Two of a pocket drone's four rotors turn clockwise, seen from above, and this is their propeller. Heights are in mm above the craft's floor.

- Lift: 26 g at 15,000 rpm, for no more than 1.9 mN m. Top speed 23,400 rpm.
- Shaft: smooth, 1.2 across, from z = 12.2 to 16.2, on a shoulder 1.47 across at z = 12.05. The arm's collar below ends at z = 11.6.
- Body: its nearest corner is 34.8 from the rotor's axis.
- Folding: it is turned along the arm and passes under a roof edge at z = 17.9.
- The user changes it by hand. It must carry 4 mN m for a moment, but should slip in a hard strike.
- It hits walls, grass and fingers.
- Small bores come out within +0.03/−0.04.
- 400,000 a year.

Lift for little torque asks for all the diameter there is, so two blades reach 33 mm and leave under 2 mm to the body. Two blades also lie flat along the arm. Seen from above, the blade is widest near the root, about 9.2 mm at a pitch of 23°, and narrows to 6 mm at 15° at the tip. I expect about 27 g at 15,000 rpm, to be tested.

PP bends in a strike where a stiffer plastic would snap. The blades are 1.0 mm thick, thinning to 0.85 at the tip, so that the melt fills them. That is thicker than the air would like. At the top speed of 23,400 rpm a blade of some 0.18 g, centred about 16 mm out, pulls about 17 N on a root of about 5 mm², about 3.5 MPa.

The hub is 5.7 mm long, but its bore grips for just 1.5 mm, at 1.13 mm. That is 0.07 tight, and still 0.04 at the largest bore. I estimate 30 N to draw it off. The same friction holds 30 × 0.6 = 18 mN m, well over the drive's 4, and then slips.

The model, in CadQuery:

```python
"""Propeller A."""

import math
import cadquery as cq

INNER_DRAFT = 0.6
BUSH_BORE = 1.5
SHAFT_D, SHAFT_L, SHAFT_Z, SHAFT_CHAMFER = BUSH_BORE - 0.03, 12.5, 3.7, 0.15
PROP_SEAT_D = 1.2
PRESS = 0.03  # here the play of the bore on the shaft, below its grip
PROP_TOP, HUB_D, HUB_L = 17.7, 3.2, 5.7
HUB_FLARE, HUB_VENT_D = (4.2, 2.4), 0.7  # diameter under the blades, and how far down it runs out; the hole in the top
PROP_PRESS, PROP_GRIP = 0.07, 1.5  # the bore is so tight, for this length only: some 30 N draw the propeller, and a strike slips it before a tooth of the drive's gears breaks
BLADE_T = (1.2, 1.0, 0.85)  # at the hub, at the widest chord and at the tip: the melt needs 0.7
BLADE_EDGE, NOSE_L, TAIL_L = 0.25, 1.3, 1.2  # the land on each edge, and the lengths of the round nose and of the thinning tail
SECTION = (0.42, 0.46, 0.55)  # shares of the thickness each side of the control points: the nose, the roots of nose and tail, the body
BLADE_ROOT, BLADE_WIDE, BLADE_TIP = (2.3, -2.3, 0.6, 0.6), (2.4, -7.0, 0.55, 4.6), (2.2, -3.8, 0.55, 2.2)
PROP_R, WIDE_R, CAMBER, TIP_R = 33, 8.5, 0.26, 1.2
BLADE_BLEND = [(0, 0), (2, 0), (3.2, 0), (7, 1), (7.5, 1), (8.5, 1), (12, 1)]  # radius; 0 is the root's section, 1 the blade's
BLEND_STEPS, OUTER_STEPS = 64, 16  # steps between the sections of the curved root and of the straight outer blade


def tan(angle):
    return math.tan(math.radians(angle))


def camber_line(r, blade, way, hand):
    """Control points from the edge toward +y to the other edge at radius r, on the blade toward way along x; and the half thickness at each."""
    out = (r - WIDE_R) / (PROP_R - WIDE_R)
    lead, trail, rise, drop = [wide + (tip - wide) * out for wide, tip in zip(BLADE_WIDE, BLADE_TIP)] if blade else BLADE_ROOT
    thick, crown = (BLADE_T[1] + (BLADE_T[2] - BLADE_T[1]) * out, CAMBER * (drop - rise)) if blade else (BLADE_T[0], 0)
    line = [(lead, -rise), ((lead + trail) / 2, crown - (rise + drop) / 2), (trail, -drop)]
    front, middle, back = arch(*[cq.Vector(way * r, way * hand * y, z) for y, z in line])
    inward = lambda edge, length: edge + (middle - edge).normalized() * length
    nose, root, body = [k * thick for k in SECTION]
    # Two control points over each other round an edge; on the hub both edges are round
    tail = [(inward(back, TAIL_L), root), (inward(back, TAIL_L / 2), root / 2 + BLADE_EDGE / 4)] if blade else [(inward(back, NOSE_L), root), (back, nose)]
    rows = [(front, BLADE_EDGE / 2), (front, nose), (inward(front, NOSE_L), root), (middle, body), *tail, (back, BLADE_EDGE / 2)]
    return zip(*rows[::way * hand])


def arch(a, middle, b):
    return [a, middle * 2 - (a + b) * 0.5, b]


def blend(points, t):
    """The point at t of the Bezier curve with these control points."""
    n = len(points) - 1
    place = cq.Vector(0, 0, 0)
    for i, p in enumerate(points):
        place = place + p * (math.comb(n, i) * t**i * (1 - t) ** (n - i))
    return place


def blade_loft(rows, steps, way, hand):
    """A length of the blade toward way along x, through the sections that blend these rows."""
    chains = [aerofoil(*camber_line(r, blade, way, hand)) for r, blade in rows]
    sections = []
    for step in range(steps + 1):
        t = step / steps
        curves = [[blend(points, t) for points in zip(*net)] for net in zip(*chains)]
        sections.append(cq.Wire.assembleEdges([cq.Edge.makeBezier(curve) for curve in curves]))
    return cq.Workplane(obj=cq.Solid.makeLoft(sections))


def aerofoil(points, halves):
    """A round nose, a cambered body, and a tail that thins to its edge."""
    upper, lower = ([p + cq.Vector(0, 0, way * h) for p, h in zip(points, halves)][::way] for way in (1, -1))
    return [curve for side, other in ((upper, lower), (lower, upper)) for curve in (side[:3], side[2:5], side[4:], [side[-1], other[0]])]


def propeller(hand):
    """Two cambered blades on a long hub; the top lies at z = 0."""
    outer = [BLADE_BLEND[-1], (PROP_R, 1)]
    blades = (
        blade_loft(BLADE_BLEND, BLEND_STEPS, 1, hand)
        .union(blade_loft(BLADE_BLEND, BLEND_STEPS, -1, hand), glue=True, tol=1e-5)
        .union(blade_loft(outer, OUTER_STEPS, 1, hand), glue=True, tol=1e-5)
        .union(blade_loft(outer, OUTER_STEPS, -1, hand), glue=True, tol=1e-5)
    )

    # the trailing corner of each tip is rounded
    x, y = PROP_R - TIP_R + 0.1, hand * (BLADE_TIP[1] + TIP_R - 0.3)
    base = cq.Workplane("XY", origin=(0, 0, -HUB_L))
    corners = (
        base.pushPoints([(way * (x + TIP_R), way * (y - hand * TIP_R)) for way in (1, -1)])
        .rect(2 * TIP_R, 2 * TIP_R)
        .extrude(HUB_L)
        .cut(base.pushPoints([(x, y), (-x, -y)]).circle(TIP_R + 0.01).extrude(HUB_L))
    )

    hub_l = HUB_L - 0.6
    hub = cq.Solid.makeCone(HUB_D / 2, HUB_D / 2 + hub_l * tan(INNER_DRAFT), hub_l, cq.Vector(0, 0, -HUB_L))
    flare = cq.Solid.makeCone(
        HUB_D / 2 - 0.1, HUB_FLARE[0] / 2, HUB_FLARE[1] - BLADE_ROOT[2] - 0.1, cq.Vector(0, 0, -HUB_FLARE[1])
    )

    top, tight, slack = SHAFT_Z + SHAFT_L - PROP_TOP, (PROP_SEAT_D - PROP_PRESS) / 2, (PROP_SEAT_D + PRESS) / 2
    grip = top - SHAFT_CHAMFER - PROP_GRIP
    bore = (
        cq.Workplane("XZ")
        .polyline([
            (0, -HUB_L),
            (SHAFT_D / 2 + 0.05, -HUB_L),
            (slack, SHAFT_D / 2 + 0.05 - slack - HUB_L),
            (slack, grip - 0.1),
            (tight, grip),
            (tight, top + 0.3),
            (HUB_VENT_D / 2, top + 0.5),
            (HUB_VENT_D / 2, 0.5),
            (0, 0.5),
        ])
        .close()
        .revolve(360, (0, 0, 0), (0, 1, 0))
    )

    return (
        blades.cut(corners)
        .union(cq.Workplane(obj=hub))
        .union(cq.Workplane(obj=flare))
        .cut(bore)
    )


result = propeller(-1)
```
